The sting of our toy scorpion is built on a flat frame, 9.8 mm thick, that thrusts forward at the end of the tail. We want a piece on each flank that broadens it, and that gives children two upward-facing sockets to plug kit pegs into.

The frame has two free holes for it, 7.8 mm in diameter and 3.7 mm deep, 31.6 mm apart. Take the line between them as datum. The sockets should open square to that line, within the face's plane, and take pegs 7.86 mm in diameter and 3.7 mm long. Kit spacing is 10 mm. The scorpion's clear sting plate, when fitted, lies over the piece from its front end to just past its middle.

If the sting hits something with its motor stalled, the piece may see 5 N on its outer edge. It comes off by hand. One shape for both flanks, please; 40,000 a year.

I make the body a sloping plate, 1.5 mm thick. It leaves the frame at its foot and rises outward at 42° to stand 14 mm off the hole plane. It is 50 mm long at the top and 45 at the foot. Two pegs, 31.6 mm apart, plug into the frame, with pads behind them that tie them to the plate.

The two sockets stand upright, 30 mm apart, which is three kit spacings. The sloping plate forms their floor. At its highest point a socket is still 4.6 mm deep, so a 3.7 mm peg seats fully. Short ribs run from the sockets out to the plate's edge.

With the clear sting plate on, only the rear socket can be used: the underside of that plate is about 3.5 mm above the front one, too little for even a 3.7 mm peg. The sting plate must come off before a child can plug into both, and the building guide has to say so.

With 5 N on the outer edge, 18.7 mm up the slope, the plate alone sees 5 × 18.7 / (45 × 1.5² / 6) = 5.5 MPa. That is light work for ABS, which also takes the knocks.

The piece is symmetrical end to end and fits either flank. The mould parts along the slope, and one side core forms the pegs.

The model, in CadQuery:

```python
"""Sting wedge. A sloping side plate with two upright sockets on ribs; two pegs at its foot plug into the sting frame.

The origin is midway between the socket mouths; z points the way they open, y away from the frame.
The line between the frame's two holes lies along x, at y = -5, z = -9.
"""

import math
import cadquery as cq

PITCH = 10
HALF = PITCH / 2
DRAFT = 0.6
HOLE_D, LEAD_IN = 7.8, 0.3
GRIP_L = 2.8  # the part of a seat or peg that has no draft
RING_R = 4.85
GRIP = 0.06
PEG_D, PEG_L, PEG_BORE = HOLE_D + GRIP, 3.7, 5.4
RIB_CRUSH, RIB_R = 0.2, 0.6  # crush ribs on the pegs: tight by twice the moulding tolerance
WEDGE_L, WEDGE_FOOT_L, WEDGE_OUT, WEDGE_SLOPE, WEDGE_T, WEDGE_SOCKET, WEDGE_PEG_Z = 50, 45, 9, 42, 1.5, 15, -9
FLARE = math.tan(math.radians(0.5))  # draft on the outside of the sockets and pads


def turned(profile):
    """A solid of revolution about z, from (radius, z) corners."""
    return cq.Workplane("XZ").polyline(profile).close().revolve(360, (0, 0, 0), (0, 1, 0))


def crush_ribs(low, high):
    """Four ribs along a peg, whose crests give way in the seat."""
    return (
        cq.Workplane("XY", origin=(0, 0, low))
        .polarArray((HOLE_D + RIB_CRUSH) / 2 - RIB_R, 45, 360, 4)
        .circle(RIB_R)
        .extrude(high - low)
    )


def kit_peg(root=0.4):
    """A hollow peg, rising from a grid plane at z = 0."""
    peg = turned([(0, -root), (PEG_D / 2, -root), (PEG_D / 2, GRIP_L), (PEG_D / 2 - LEAD_IN, PEG_L), (PEG_BORE / 2 + 0.05, PEG_L), (PEG_BORE / 2, 0), (0, 0)])
    return peg.union(crush_ribs(-root, GRIP_L - 0.1))


WEDGE_PEG_X = math.hypot(3 * PITCH, PITCH) / 2


def wedge_plane(below=0.0):
    """The sloping inner face of the sting wedge, or a plane so far under it."""
    slope = math.radians(WEDGE_SLOPE)
    return cq.Plane(
        origin=(0, WEDGE_OUT + below * math.sin(slope), -below * math.cos(slope)),
        xDir=(1, 0, 0),
        normal=(0, -math.sin(slope), math.cos(slope)),
    )


def socket_outline(depth):
    """The outline of a socket and its two ribs, so far below the mouth."""
    spread = depth * FLARE
    r = RING_R - 0.05 + spread
    inner = r - 1.1 - 2 * spread
    out = WEDGE_OUT + spread
    y = math.sqrt(r**2 - inner**2)
    return (
        cq.Workplane("XY", origin=(0, 0, -depth))
        .moveTo(r, 0)
        .lineTo(r, out)
        .lineTo(inner, out)
        .lineTo(inner, y)
        .threePointArc((0, r), (-inner, y))
        .lineTo(-inner, out)
        .lineTo(-r, out)
        .lineTo(-r, 0)
        .threePointArc((0, -r), (r, 0))
        .close()
        .val()
    )


run = (WEDGE_OUT + HALF - 0.1) / math.cos(math.radians(WEDGE_SLOPE))
sockets, pegs = [(-WEDGE_SOCKET, 0, 0), (WEDGE_SOCKET, 0, 0)], (-WEDGE_PEG_X, WEDGE_PEG_X)
depth = 1.6 * PITCH

socket = cq.Workplane(obj=cq.Solid.makeLoft([socket_outline(0), socket_outline(depth)], True))
bore = cq.Workplane(
    obj=cq.Solid.makeCone(
        HOLE_D / 2,
        HOLE_D / 2 - depth * math.tan(math.radians(DRAFT)),
        depth,
        cq.Vector(0, 0, 0),
        cq.Vector(0, 0, -1),
    )
)
pad_w, pad_t = PITCH + 1.6, HALF - 0.5
pad = (
    cq.Workplane("XY", origin=(0, 0, WEDGE_PEG_Z + 4.6))
    .rect(pad_w, pad_t)
    .workplane(offset=-PITCH)
    .rect(pad_w + 2 * PITCH * FLARE, pad_t + 2 * PITCH * FLARE)
    .loft(ruled=True)
)

wedge = socket.translate(sockets[0]).union(socket.translate(sockets[1]))
for x in pegs:  # pads behind the pegs
    wedge = wedge.union(pad.translate((x, -HALF / 2, 0)))
for place in sockets:
    wedge = wedge.cut(bore.translate(place))
wedge = wedge.cut(cq.Workplane(wedge_plane(WEDGE_T / 2)).rect(4 * WEDGE_L, 4 * WEDGE_L).extrude(-4 * PITCH))

plate_outline = (
    cq.Workplane(wedge_plane())
    .polyline([(-WEDGE_L / 2, 0), (-WEDGE_L / 2, -3.5), (-WEDGE_FOOT_L / 2, -run), (WEDGE_FOOT_L / 2, -run), (WEDGE_L / 2, -3.5), (WEDGE_L / 2, 0)])
    .close()
    .val()
)
plate = cq.Solid.extrudeLinear(plate_outline, [], cq.Vector(0, 0, -WEDGE_T / math.cos(math.radians(WEDGE_SLOPE))))
wedge = wedge.union(cq.Workplane(obj=plate))

peg = kit_peg(0.9).rotate((0, 0, 0), (1, 0, 0), 90)
for x in pegs:
    wedge = wedge.union(peg.translate((x, -HALF, WEDGE_PEG_Z)))

result = wedge
```
